Please design a lid for the gap between a floor jack's two side plates, above the hydraulic unit. It keeps dirt and fingers out and carries no load, but the folded carry handle rests on it. It must go on and come off by hand, without tools.

Datum is a cross rod whose 5.8 mm ends stick out of both plates to 43 mm from the middle. The plates' outer faces are 78 mm apart and their straight top edges run 7.5 mm above the rod's axis. Each plate has, 1 mm below the axis, a 4 mm hole 24.5 mm behind the rod and a 4 mm wide slot from 47 to 60 mm ahead of it. Cover at least 65 mm ahead of the rod and 35 mm behind. The handle's legs, 80.6 mm apart inside, swing past the sides.

100,000 a year, at the lowest cost.

With only 80.6 mm between the handle's legs and 78 mm over the plates, the sides must be thin. A channel in 0.6 mm DC01 sheet with 0.4 mm of gap is 80 mm wide outside.

Each 14 mm skirt has an L-shaped slot. The cover drops over the rod's ends 9 mm too far forward, then slides back until the rod reaches the slot's end. It then can't lift off.

Dimples 0.6 mm high keep it from sliding forward again. They cross the gap and catch only 0.2 mm deep, so the thin skirts spring over by hand. The rear pair clicks into the plates' holes, and the front pair travels in their slots.

A raised field, 2 mm high with sloped sides, stiffens the top. Even so, a hard push on the folded handle may dent it, which I accept for the price.

Everything is cut, formed and bent in press dies, then powder coated black.

The part in CadQuery (millimetres):

```python
"""Cover, about the plates' top edge straight above the rod's axis, with the front toward -x."""

import cadquery as cq

INSIDE = 35
PLATE_T = 4
OUTSIDE = INSIDE + PLATE_T
COVER_T, COVER_X, COVER_GAP, SKIRT_H = 0.6, (-67, 36.5), 0.4, 14
ROD_Z = -7.5
DIMPLES = [(-49, -8.5), (24.5, -8.5)]
DIMPLE_D = 3.5
DIMPLE_H = 0.6
CROWN_X, CROWN, CROWN_H = -16, (80, 58, 5), 2  # length, width and corner radius of its flat top
COVER_SLIDE = 9
SKIRT = [(COVER_X[0], -SKIRT_H, 8), (COVER_SLIDE - 3.2, -SKIRT_H, 1), (COVER_SLIDE - 3.2, ROD_Z - 3.2, 1), (-3.2, ROD_Z - 3.2, 3),
         (-3.2, ROD_Z + 3.2, 3), (COVER_SLIDE + 3.2, ROD_Z + 3.2, 1), (COVER_SLIDE + 3.2, -SKIRT_H, 1), (COVER_X[1], -SKIRT_H, 1)]


def block(half, top, radius):
    """A long bar along x with its two upper edges rounded."""
    return (
        cq.Workplane("XY", origin=(0, 0, top - 100))
        .box(400, 2 * half, 100, centered=(True, True, False))
        .edges("|X and >Z")
        .fillet(radius)
    )


def channel(half, top, t, ends, wall):
    """An upturned U along x, bent at a radius of t; wall: the corners below the bend, from front to rear."""
    corners = [(ends[0], top + 1), *[c[:2] for c in wall], (ends[1], top + 1)]
    side = cq.Workplane("XZ").polyline(corners).close().extrude(half + 1, both=True)
    for x, z, radius in wall:
        side = side.edges("|Y").edges(cq.selectors.NearestToPointSelector((x, 0, z))).fillet(radius)
    return block(half, top, 2 * t).cut(block(half - t, top - t, t)).intersect(side)


def crown(z):
    outline = (
        cq.Sketch()
        .rect(CROWN[0] + 2 * CROWN_H, CROWN[1] + 2 * CROWN_H)
        .vertices()
        .fillet(CROWN[2] + CROWN_H)
    )
    return cq.Workplane("XY", origin=(CROWN_X, 0, z)).placeSketch(outline).extrude(CROWN_H, taper=45)


def dimples(y):
    """Cones pointing inward from both side walls."""
    return (
        cq.Workplane("XZ", origin=(0, y, 0))
        .pushPoints(DIMPLES)
        .circle(DIMPLE_D / 2 + DIMPLE_H)
        .extrude(DIMPLE_H, taper=45)
        .mirror("XZ", union=True)
    )


top, half = COVER_GAP + COVER_T, OUTSIDE + COVER_GAP + COVER_T
result = (
    channel(half, top, COVER_T, COVER_X, SKIRT)
    .union(crown(top))
    .union(dimples(half - COVER_T))
    .cut(crown(top - COVER_T))
    .cut(dimples(half))
)
```
